Each wheel column on a field robot is steadied near its top by a pair of these parts, which tie a horizontal plate to the upright body wall. Taking the plate's underside and the wall as datums, two M8 screws come through the wall 35 and 143 mm down, reaching 18 mm beyond it, and two more come down through slots in the plate, 84 and 112 mm out from the wall, reaching 16 mm below it. The pair shares a horizontal force of 3.75 kN from any direction, outdoors, and 16 parts are used a year.

The screws arrive at right angles, into two edges of the part, so it is a thick plate standing on edge and tapped in those edges. A thickness of 20 mm leaves 6 mm of metal beside each M8 thread, and the threads are 20 mm deep.

The plate is 128 mm long and 178 mm high, which carries both wall screws. Half the force pushing sideways, 1,875 N midway between the upper screws and 98 mm from the wall, bends it with 1,875 x 98 / 11,870 = 15 MPa, so 6061 aluminium is ample. The lower free corner is rounded to 55 mm, as the force passes above it. The outline is laser-cut. The two bearing edges are then milled square, since a laser edge would leave the joint standing on high spots.

The part in build123d (millimetres):

```python
"""Brace lug, drawn lying on its side: x runs out from the wall, and y up from the plate's underside.

LUG_X and LUG_TOP_SCREWS are measured from the wheel column's axis, which stands REACH - DIAG out from the wall.
"""

import math
from functools import cache
from build123d import *

DIAG = 672
AXIS = 615  # half the track and half the wheelbase
REACH = AXIS * math.sqrt(2)
LUG_T = 20
LUG_X = (DIAG - REACH, -70)
LUG_H = 178
LUG_TOP_SCREWS = (-114, -86)
LUG_BOLTS = (35, 143)
PITCH = {3: 0.5, 4: 0.7, 5: 0.8, 6: 1, 8: 1.25, 10: 1.5}
EAST = (1, 0, 0)
SOUTH = (0, -1, 0)
ON_BASE = (Align.CENTER, Align.CENTER, Align.MIN)


def pins(d, spots, way, length, mode=Mode.ADD):
    with Locations(*[Plane(p, z_dir=way) for p in spots]):
        Cylinder(d / 2, length, align=ON_BASE, mode=mode)


def holes(d, spots, way, depth):
    pins(d, spots, way, depth, Mode.SUBTRACT)


def blind(d, spots, way, depth):
    """Drilled holes that end in the drill's point."""
    holes(d, spots, way, depth)
    with Locations(*[Plane(p, z_dir=way).offset(depth) for p in spots]):
        Cone(d / 2, 0, 0.3 * d, align=ON_BASE, mode=Mode.SUBTRACT)


def tapped(m, spots, way, depth):
    """Blind threads, drilled three pitches deeper."""
    blind(round(m - PITCH[m], 1), spots, way, depth + 3 * PITCH[m])
    holes(m, spots, way, depth)


@cache
def make_brace_lug():
    with BuildPart() as lug:
        with BuildSketch() as outline:
            Rectangle(LUG_X[1] - LUG_X[0], LUG_H, align=(Align.MIN, Align.MAX))
            fillet(outline.vertices().group_by(Axis.Y)[0].sort_by(Axis.X)[-1], 55)
        extrude(amount=LUG_T / 2, both=True)
        tapped(8, [(x - LUG_X[0], 0, 0) for x in LUG_TOP_SCREWS], SOUTH, 20)
        tapped(8, [(0, -down, 0) for down in LUG_BOLTS], EAST, 20)
    return lug.part


result = make_brace_lug()
```
